A mobile robot charges through two contacts on its front. This piece carries them on the chassis.

Take the point midway between the contacts, on the front panel's face, as zero. The chassis has M5 nuts at x ±111, behind the panel. An insulating plate, 190 × 36, goes on the front of your piece with M4 screws at x 0 and ±76; the panel has 9 mm holes behind these for nuts. The contacts sit on the insulator at x ±34.5. Each is held from behind by two live M4 screws, 16 either side of its middle, with 7.6 mm heads, and has a live cable lug at its middle. Keep live metal at least 4 mm from yours.

The panel has a gap from 17 to 23 above zero outside x ±95; leave it open. The dock presses 20 N on each contact, and they shouldn't sink by more than 1 mm. Wet floor; 60 a year.

Stiffness settles this one. The plate spans 222 mm between its screws with 20 N at each contact. Taken alone, with its windows, it sinks about 0.7 mm in 3 mm steel; aluminium of the same thickness would sink about 2. So it is S235, laser-cut flat and powder coated.

The plate is 252 × 41 mm. Two windows of 50 × 22 let the live screws and lugs through. The nearest screw head stays 5.2 mm from the steel. At a window 19 mm of height is left, with a section modulus of 28.5 mm³; 20 N × 76.5 mm = 1.5 N m makes 54 MPa there.

Three holes take pressed-in M4 nuts, which sit in the panel's 9 mm holes, so the insulator is screwed on from the front. Outside x ±95 the top edge is cut down to 17 mm, which leaves the panel's gap open.

CAD program (CadQuery, mm):

```python
"""Pad carrier. It lies on its back, on the brief's zero: y points up the robot, and z ahead. PAD_Z and PANEL_NOTCH_Z are heights over the floor."""

import cadquery as cq

CLEAR = {3: 3.4, 4: 4.5, 5: 5.5, 6: 6.6, 8: 9}  # ISO 273 clearance holes
CLINCH = {4: 5.4, 5: 6.4, 6: 8.7}
PANEL_W = 252
PANEL_SCREW_X = 111
PAD_X = 34.5
PAD_Z = 100
INSULATOR_W = 190
INSULATOR_SCREW_X = 76
CARRIER_H, CARRIER_T, PAD_WINDOW = 41, 3, (50, 22)
PANEL_NOTCH_Z = (117, 123)  # a gap over each end of the pad carrier
BOTH = (-1, 1)

notches = (
    cq.Workplane("XY")
    .pushPoints([(s * PANEL_W / 2, PANEL_NOTCH_Z[0] - PAD_Z + CARRIER_H / 2) for s in BOTH])
    .rect(PANEL_W - INSULATOR_W, CARRIER_H)
    .extrude(CARRIER_T)
    .edges("|Z")
    .fillet(1)
)

windows = (
    cq.Workplane("XY")
    .rarray(2 * PAD_X, 1, 2, 1)
    .rect(*PAD_WINDOW)
    .extrude(CARRIER_T)
    .edges("|Z")
    .fillet(3)
)

carrier = (
    cq.Workplane("XY")
    .rect(PANEL_W, CARRIER_H)
    .extrude(CARRIER_T)
    .edges("|Z")
    .fillet(2)
    .cut(notches)
    .cut(windows)
    .faces(">Z")
    .workplane(origin=(0, 0, 0))
    .pushPoints([(s * PANEL_SCREW_X, 0) for s in BOTH])
    .hole(CLEAR[5])
    .pushPoints([(k * INSULATOR_SCREW_X, 0) for k in (-1, 0, 1)])
    .hole(CLINCH[4])
)

result = carrier
```
